A rubber safety edge, 20 mm high with a flat adhesive back, runs round a driverless vehicle with its underside 28 mm over the floor, and needs a smooth backing along each half of the base. The base's edge is only 12 mm high, from 36 to 48 mm over the floor; it is straight for 1,050 mm at 260 mm from the centre line and ends in half-rounds of 260 mm radius, and at both tips the edges' two leads must pass between the left and right halves. The vehicle can push against an obstacle with 560 N, nothing may stand proud under the adhesive, and the yearly number is 120.

The edge is 8 mm taller than the plate it sits on, so a strip has to back it below the base. I use 4 x 20 mm aluminium 5052, which rolls easily and needs no paint under the adhesive. If the whole push lands on the strip's lower edge, 8 mm below the base, over a length of 100 mm, the strip sees about 17 MPa.

It is laser-cut flat, about 1,855 mm long, and its ends are rolled to the base's radius. One strip covers half the vehicle, so the adhesive crosses no joint. Each end stops 2° short of the tip, and the two halves leave about 18 mm for the leads.

Six countersunk M4 screws go radially into the middle of the base's edge, four along the straight and one in each curve. Their heads lie flush. The holes are drilled in a jig.

The model, in CadQuery:

```python
"""Bumper carrier."""

import math
import cadquery as cq

LENGTH, WIDTH = 1600, 550
END_X = (LENGTH - WIDTH) / 2  # centres of the half-round ends
BASE_R, BASE_T, BASE_TOP = 260, 12, 48
CARRIER_T = 4
BUMPER_H = 20
CARRIER_GAP = 2  # degrees short of each tip, for the leads of the safety edges
CARRIER_SCREW_X = (-390, -130, 130, 390)
CARRIER_SCREW_TURN = 60
CLEARANCE, COUNTERSINK = {3: 3.4, 4: 4.5, 5: 5.5, 6: 6.6, 8: 9}, {3: 6.8, 4: 9.2, 8: 18.2}


def polar(radius, degrees):
    return radius * math.cos(math.radians(degrees)), radius * math.sin(math.radians(degrees))


def rim(radius, turn, s):
    """A point on a half-round end, turned from the left towards the tip."""
    out, along = polar(radius, turn)
    return s * (END_X + along), -out


low, out = BASE_TOP - BUMPER_H, BASE_R + CARRIER_T
tip = 90 - CARRIER_GAP

# The band round the left half of the base
carrier = (
    cq.Workplane("XY", origin=(0, 0, low))
    .moveTo(*rim(out, tip, -1))
    .threePointArc(rim(out, tip / 2, -1), rim(out, 0, -1))
    .lineTo(*rim(out, 0, 1))
    .threePointArc(rim(out, tip / 2, 1), rim(out, tip, 1))
    .lineTo(*rim(BASE_R, tip, 1))
    .threePointArc(rim(BASE_R, tip / 2, 1), rim(BASE_R, 0, 1))
    .lineTo(*rim(BASE_R, 0, -1))
    .threePointArc(rim(BASE_R, tip / 2, -1), rim(BASE_R, tip, -1))
    .close()
    .extrude(BUMPER_H)
)

# Countersunk screws along the straight side and one in each round end
screw_z = BASE_TOP - BASE_T / 2
screw_planes = [cq.Plane(origin=(x, -out, screw_z), xDir=(1, 0, 0), normal=(0, -1, 0)) for x in CARRIER_SCREW_X]
for s in (-1, 1):
    x, y = rim(out, CARRIER_SCREW_TURN, s)
    screw_planes.append(cq.Plane(origin=(x, y, screw_z), xDir=(0, 0, 1), normal=(x - s * END_X, y, 0)))

for plane in screw_planes:
    carrier = (
        carrier.copyWorkplane(cq.Workplane(plane))
        .pushPoints([(0, 0)])
        .cskHole(CLEARANCE[4], COUNTERSINK[4], 90, depth=2 * CARRIER_T)
    )

result = carrier
```
